- Closes the underside of a 68 g indoor quadcopter, clamps its circuit board and takes hard landings.
- Datum: floor amid the rotors; x forward, z up, mm.
- Frame underside at z 24.3, with side walls above it at y ±12.9 to ±14.1.
- Board 40 x 24 x 0.8, underside at z 20.6, holes at (±17.3, ±9.3). Frame bosses with 1.2 pilot holes for 1.4 x 5 screws bear on its top.
- Plugs and solder joints hang to z 19. The board warms and needs air.
- An aerial coil, 2 across, hangs at (-0.8, 0) down to z 5.9; cover it without metal.
- Motor leads, two of 0.6 each, enter at x ±9.4 on both sides.
- The quadcopter stands on its propeller guards, which give in a hard landing. Propeller hubs end at z 4.6. This part must strike the floor first, but stay 1 clear at rest.
- Flat drop from 0.25 m: 0.17 J, to be carried mostly past the board.
- 30,000 a year.

Two jobs set the shape: a box round the board, and a stop that lands before the propellers. One polycarbonate moulding with 1 mm walls is to do both and lets the radio through.

The aerial needs a deep pocket anyway, so the pocket becomes the skid. Its toe is at z 1.3, 3.3 mm below the hubs and still 1 clear at rest. A thin floor alone would push up into the board, so two 1.2 mm cross ribs run from the skid to the side walls. Inside they stop at z 18.8, 1.8 mm under the board. I estimate 160 N/mm, so 0.17 J gives 1.4 mm at the skid, with 230 N.

That drop sets the height of the floor and the material:
- The part must not strike what it should shield. At y ±8, where the ribs reach full height, they rise about 0.8 mm, which leaves 1 mm to the board. The pocket rises 1.4 mm of the 1.8 it has under the aerial. With floor, ribs and skid 1.3 mm higher, ribs and pocket would each have only about 0.5 mm, and both would strike.
- The ribs would be too weak in ABS. Each rib end carries 58 N. The worst place is y ±6.5, 7 mm from the wall's middle: 406 N mm puts about 100 MPa on the rib's lower edge, and ABS yields near 45. So the part is moulded in polycarbonate: it yields near 60, so the edge still yields, but rib and floor yielded right through hold about 470 N mm there.

Ribs that yield let the skid rise more than 1.4 mm, and the pocket has 1.8 under the aerial. A test must show that the ribs hold, that the floor stays off the plugs and that the pocket stays off the aerial.

Four bosses clamp the board, with the screw heads sunk from below. The floor is dished to z 16.1 for the plugs. Four slots let air in, and four notches pass the leads. Walls and skid taper, so no slide is needed.

CAD program (CadQuery, mm):

```python
"""Belly cover, moulded in polycarbonate: ABS ribs would be too weak for a hard landing."""

import math
import cadquery as cq

FAR = 70  # reach of trimming cuts
DRAFT = 1
RIB_DRAFT = 0.6
CLEAR_D = 1.7
BOSS_D = 3.2
HEAD_ROOM_D = 3.2
DECK_Z = 24.3
VENT_W = 1.5
BELLY_Z, BELLY_TOP, BELLY_WALL = 17.4, DECK_Z - 0.15, 1
BELLY_X, BELLY_Y, BELLY_RAKE = (-23, 21.8), 13.9, 1.8
KEEL_Z, KEEL_IN = 16.1, 2.6  # the floor is dished for sockets and solder joints, with room to rise in a hard landing
SKID_X, SKID_L, SKID_W, HEEL_Z = -1, 7, 4.3, 3.4
SKID_Z, HEEL_X, SKID_ROOT = 1.3, -2.4, 2.5  # its toe stands 3.3 below the propellers' hubs, and its root flares into the floor
RIB_SPAN, RIB_T, RIB_Z, RIB_TOP, RIB_KNEE = 6, 1.2, 11.1, 18.8, 8  # two cross ribs carry the skid's load to the side walls, and stop 1.8 under the board
VENT_X, VENT_L = (-14.5, -11, 9, 12.5), 12
WIRE_NOTCH_X, WIRE_NOTCH_W, WIRE_NOTCH_H = 9.4, 3, 1.6
BOARD_Z = 20.6
BOARD_HOLES = [(x, y) for x in (-17.3, 17.3) for y in (-9.3, 9.3)]
BELLY_SEAT_Z = 19.2


def prism(plane, outline, reach=FAR):
    """An outline drawn out to both sides of its plane."""
    return cq.Workplane(plane).workplane(offset=-reach).polyline(outline).close().extrude(2 * reach)


def across(half):
    """A half outline in y and z, mirrored and drawn out along x."""
    return prism("YZ", [*[(-y, z) for y, z in half], *reversed(half)])


def frustum(levels):
    """A tapered block through rectangles (z, x0, x1, y0, y1)."""
    body = cq.Workplane("XY")
    for z, x0, x1, y0, y1 in levels:
        level = cq.Workplane("XY", origin=((x0 + x1) / 2, (y0 + y1) / 2, z))
        body = body.copyWorkplane(level).rect(x1 - x0, y1 - y0)
    return body.loft(ruled=True)


def lean(height, angle=RIB_DRAFT):
    return height * math.tan(math.radians(angle))


BELLY_FLARE = lean(BELLY_TOP - BELLY_Z, DRAFT)


def belly_body(inset=0):
    """The cover as a solid: a dished floor, upright sides and raked ends; with an inset, the room inside it."""
    x0, x1 = BELLY_X
    levels = [
        (KEEL_Z + inset, -KEEL_IN - 0.25 * inset, -KEEL_IN - 0.25 * inset),
        (BELLY_Z + 0.6 * inset, -0.85 * inset, -inset),
        (BELLY_TOP, BELLY_RAKE - 1.05 * inset, BELLY_FLARE - inset),
    ]
    return frustum([(z, x0 - along, x1 + along, -BELLY_Y - side, BELLY_Y + side) for z, along, side in levels])


def skid(inset=0):
    """The post under the belly with its flared root, heel and toe; with an inset, the room inside it."""
    knee, draft = KEEL_Z - SKID_ROOT + 0.4 * inset, lean(KEEL_Z - SKID_Z)
    levels = [(SKID_Z + inset, -inset), (knee, draft - inset), (KEEL_Z + inset, draft + SKID_ROOT - 0.4 * inset)]
    x, z = HEEL_X + 0.4 * inset, HEEL_Z + inset
    post = frustum([
        (level, SKID_X - SKID_L / 2 - grow, SKID_X + SKID_L / 2 + grow, -SKID_W / 2 - grow, SKID_W / 2 + grow)
        for level, grow in levels
    ])
    return post.cut(prism("XZ", [(-FAR, 0), (-FAR, z), (x, z), (x + z, 0)]))


def cross_ribs(half):
    """A half outline in y and z, cut to the two ribs that stand in line with the skid's end walls and slim away from the floor."""
    sizes = [(z, RIB_T / 2 - lean(abs(z - KEEL_Z))) for z in (RIB_Z, KEEL_Z, RIB_TOP)]
    return [
        across(half).intersect(frustum([(z, x - t, x + t, -FAR, FAR) for z, t in sizes]))
        for x in (SKID_X - RIB_SPAN / 2, SKID_X + RIB_SPAN / 2)
    ]


def belly_room():
    """The room for board and antenna, less the ribs and the bosses that clamp the board, and with notches for the motor leads."""
    floor = KEEL_Z + BELLY_WALL
    room = belly_body(BELLY_WALL)
    for rib in cross_ribs([(BELLY_Y, floor), (BELLY_Y, RIB_TOP)]):
        room = room.cut(rib.cut(across([(SKID_W / 2 + SKID_ROOT, floor), (RIB_KNEE, RIB_TOP)])))
    room = room.union(skid(BELLY_WALL))

    boss = cq.Solid.makeCone(HEAD_ROOM_D / 2 + 1.3, BOSS_D / 2 + 0.4, BOARD_Z - floor)
    room = room.cut(
        cq.Workplane("XY", origin=(0, 0, floor))
        .pushPoints(BOARD_HOLES)
        .eachpoint(lambda loc: boss.moved(loc), True)
    )

    notch = frustum([
        (BELLY_TOP - WIRE_NOTCH_H, 0.2 - WIRE_NOTCH_W / 2, WIRE_NOTCH_W / 2 - 0.2, -1.6, 1.6),
        (BELLY_TOP, -WIRE_NOTCH_W / 2, WIRE_NOTCH_W / 2, -1.8, 1.8),
    ]).val()
    return room.union(
        cq.Workplane("XY")
        .rarray(2 * WIRE_NOTCH_X, 2 * BELLY_Y, 2, 2)
        .eachpoint(lambda loc: notch.moved(loc), True)
    )


def make_belly_cover():
    cover = belly_body().edges("not >Z").fillet(0.6)
    # The skid houses the receiver's antenna and meets the floor before the hubs when the guards give.
    # Its ribs bear on the side walls, whose rim then closes on the frame under the hull's walls.
    cover = cover.union(skid())
    cover = cover.edges("|Y").filter(lambda e: e.Center().z < HEEL_Z + 0.1).fillet(0.6)
    for rib in cross_ribs([(SKID_W / 2, RIB_Z), (BELLY_Y - KEEL_IN - 0.3, KEEL_Z)]):
        cover = cover.union(rib)
    cover = cover.cut(belly_room())
    # sunk screw seats and cooling slots
    keel = cq.Workplane("XY", origin=(0, 0, KEEL_Z))
    return (
        cover
        .cut(keel.pushPoints(BOARD_HOLES).circle(HEAD_ROOM_D / 2).extrude(BELLY_SEAT_Z - KEEL_Z))
        .cut(keel.pushPoints(BOARD_HOLES).circle(CLEAR_D / 2).extrude(BOARD_Z - KEEL_Z))
        .cut(keel.pushPoints([(x, 0) for x in VENT_X]).slot2D(VENT_L, VENT_W, 90).extrude(BELLY_WALL))
    )


result = make_belly_cover()
```
